A leaning armour plate of 11.3 kg protects the front of a wheeled chassis. Design the piece that carries it on each side and also holds a floor brush ahead of the wheel.

Measure forward from the front axle and up from the floor. The plate's flat back is 153 mm forward at a height of 43, and 105 mm forward at 191. The chassis side is a flat 3 mm steel wall that ends 75 mm forward, with a flange turned outward at height 200. The brush needs two M5 screws 98 mm forward, at heights 38 and 52.

The wheel has a radius of 62.5 mm, and its hub begins 10 mm outside the wall. Bearing bolts with heads 6.4 mm high stand on the wall at axle height, 45 mm forward and 45 mm behind.

The armour must come off for service, and the wall is already painted when it goes on. Allow five times the plate's weight, 277 N a side. Annual need: 300.

Everything lies in one plane beside the wall, so a flat 5 mm plate of S235 does the job without a fold. It is laser-cut, tumbled and welded to the armour along its sloping front edge, about 155 mm long.

Two M10 bolts hold it to the chassis, at height 160 and 65 mm apart. There the plate's lower edge is at 138, which clears the tyre's top by 13 mm. Farther forward it drops to 28 to reach the brush, and its rear edge there stays 83 mm ahead of the axle, clear of wheel and bearing bolt. The top stops at 191, under the chassis flange.

The armour's weight acts about 72 mm ahead of the front bolt. There 277 x 72 = 20 N m on a section 53 mm high, less the 11 mm hole, gives about 9 MPa. The pair is welded with 0.5 mm of play a side, so that it slides over the paint before the bolts draw it in.

The part in FreeCAD (millimetres):

```python
"""Armour bracket.

In the sketch x runs rearward, with the front axle at x = -405, and y is the height above the floor.
The constants, ARMOUR and behind() call these two y and z.
"""

import math
import FreeCAD as App
import Part
from FreeCAD import Vector

SHEET = 2
PLATE = 5
ARMOUR_T = 8
CLEAR = {3: 3.4, 4: 4.5, 5: 5.5, 6: 6.6, 8: 9, 10: 11, 12: 12.5}  # ISO 273 clearance holes, the M12 one closer than the standard
DECK_Z = 205
LEAN = 18  # degrees from upright, of the armour plate
ARMOUR_Y = -572
ARMOUR_Z = 26
ARMOUR_BOLT_YS, ARMOUR_BOLT_Z = (-450, -385), 160
BRUSH_Y, BRUSH_ZS = -503, (38, 52)
TUB_TOP = DECK_Z - SHEET


def polar(r, degrees):
    return r * math.cos(math.radians(degrees)), r * math.sin(math.radians(degrees))


def holes(shape, d, places, depth=1500):
    """Holes that reach half the depth to each side of their places."""
    return shape.cut([Part.makeCylinder(d / 2, depth, Vector(x, y, -depth / 2)) for x, y in places])


ARMOUR = Part.Plane(Vector(0, ARMOUR_Y, ARMOUR_Z), Vector(0, *polar(1, 180 - LEAN)))


def behind(plane, z):
    """y of the back of a leaning armour plate at the height z."""
    n = plane.Axis
    return plane.Position.y + (-ARMOUR_T - n.z * (z - plane.Position.z)) / n.y


top, low, rear, heel = TUB_TOP - 12, BRUSH_ZS[0] - 10, ARMOUR_BOLT_YS[1] + 20, BRUSH_Y + 15
points = [(rear, top), (behind(ARMOUR, top), top), (behind(ARMOUR, low + 15), low + 15), (BRUSH_Y - 20, low), (heel, low), (heel, 100), (heel + 40, ARMOUR_BOLT_Z - 22), (rear, ARMOUR_BOLT_Z - 22)]
blank = Part.Face(Part.makePolygon([Vector(x, y, 0) for x, y in points + points[:1]]))
bracket = blank.extrude(Vector(0, 0, PLATE))
corners = [e for e in bracket.Edges if abs(e.CenterOfMass.z - PLATE / 2) < 0.01 and e.CenterOfMass.x > heel - 1]
bracket = bracket.makeFillet(6, corners)
bracket = holes(bracket, CLEAR[10], [(y, ARMOUR_BOLT_Z) for y in ARMOUR_BOLT_YS])
bracket = holes(bracket, CLEAR[5], [(BRUSH_Y, z) for z in BRUSH_ZS])

result = bracket
Part.show(result)
```
